A dog tows its wheelchair through a plastic buckle socket on each rail, and this part ties that socket to the rail. The socket ends in a fixed bar, 2.5 mm thick and 16 mm long, with a window 16 mm wide ahead of it that is free to 3.5 mm from the bar's axis. Taking that axis as datum, a flat seat on the rail lies 9.75 mm below and runs to 18 mm ahead. A 4 mm rivet stands in it 12.5 mm ahead. The socket's underside is 4 mm above the seat, and the rivet's rolled end needs 0.9 mm of that. Fingers squeeze the buckle from both sides, so the part should be no wider than 13 mm near the rivet. The pull is 55 N forward, outdoors in all weathers. Yearly need: 20,000.

The bar is closed at both ends, so a finished loop can't be threaded on. A stamped strip of 304 stainless is formed to a U, hung over the bar and folded shut, with both ends pointing forward, one on the other. One rivet holds them through 4.1 mm holes.

The strip is 1.5 mm thick. Two layers and the rivet's rolled end take 3.9 mm of the 4 mm under the socket. Round the bar it is 15.5 mm wide, to fill the window; the last 12 mm of each end narrows to 11 mm to clear the fingers.

The front leg touches the bar and takes the pull. If it worked alone, 55 N × 7.5 mm = 0.41 Nm would reach the rivet hole. The 6.9 mm of strip left there would see about 160 MPa, below the 205 MPa yield of soft 304. The bends have an inside radius of 1.5 mm.

CAD program (CadQuery, mm):

```python
"""Keeper. A steel P-clip round the socket's bar. One rivet holds both its ends, and the disc that forms their seat, to the rail, under the socket.
x points forward and z away from the rail; the bar's axis lies at x = 1.5, z = 5.75."""

import cadquery as cq

WEB_T = 1
BUCKLE_T = 8
DISC_T = 5.5
DISC_FLOOR = 1.5
KEEPER_T, KEEPER_W, KEEPER_PITCH = 1.5, 15.5, 7
RIVET_HOLE = 4.1
RIVET_X = 14
KEEPER_END = 19
TAB_W, TAB_L = 11, 12  # the keeper's ends are narrowed to clear the fingers that pinch the prongs
KEEPER_LAP = KEEPER_T + 0.02
KEEPER_H = BUCKLE_T - WEB_T + KEEPER_T + 0.2


def keeper_line():
    """From the rear end over the top to the front end. Both ends point forward, one on the other."""
    r, x, low = 1.5 * KEEPER_T, KEEPER_PITCH / 2, DISC_FLOOR + KEEPER_T / 2 - DISC_T
    top = KEEPER_H - KEEPER_T / 2
    front = low + KEEPER_LAP
    return (
        cq.Workplane("XZ")
        .moveTo(KEEPER_END, low)
        .lineTo(r - x, low)
        .tangentArcPoint((-x, low + r), relative=False)
        .lineTo(-x, top - r)
        .tangentArcPoint((r - x, top), relative=False)
        .lineTo(x - r, top)
        .tangentArcPoint((x, top - r), relative=False)
        .lineTo(x, front + r)
        .tangentArcPoint((x + r, front), relative=False)
        .lineTo(KEEPER_END, front)
        .wire()
    )


line = keeper_line()
strip = (
    cq.Workplane("YZ", origin=(KEEPER_END, 0, DISC_FLOOR + KEEPER_T / 2 - DISC_T))
    .rect(KEEPER_W, KEEPER_T)
    .sweep(line)
)
beside_tabs = (
    cq.Workplane("XY")
    .pushPoints([(KEEPER_END, -TAB_W), (KEEPER_END, TAB_W)])
    .rect(2 * TAB_L, TAB_W)
    .extrude(KEEPER_H, both=True)
)
rivet = cq.Workplane("XY").center(RIVET_X, 0).circle(RIVET_HOLE / 2).extrude(KEEPER_H, both=True)

result = strip.cut(beside_tabs).cut(rivet)
```
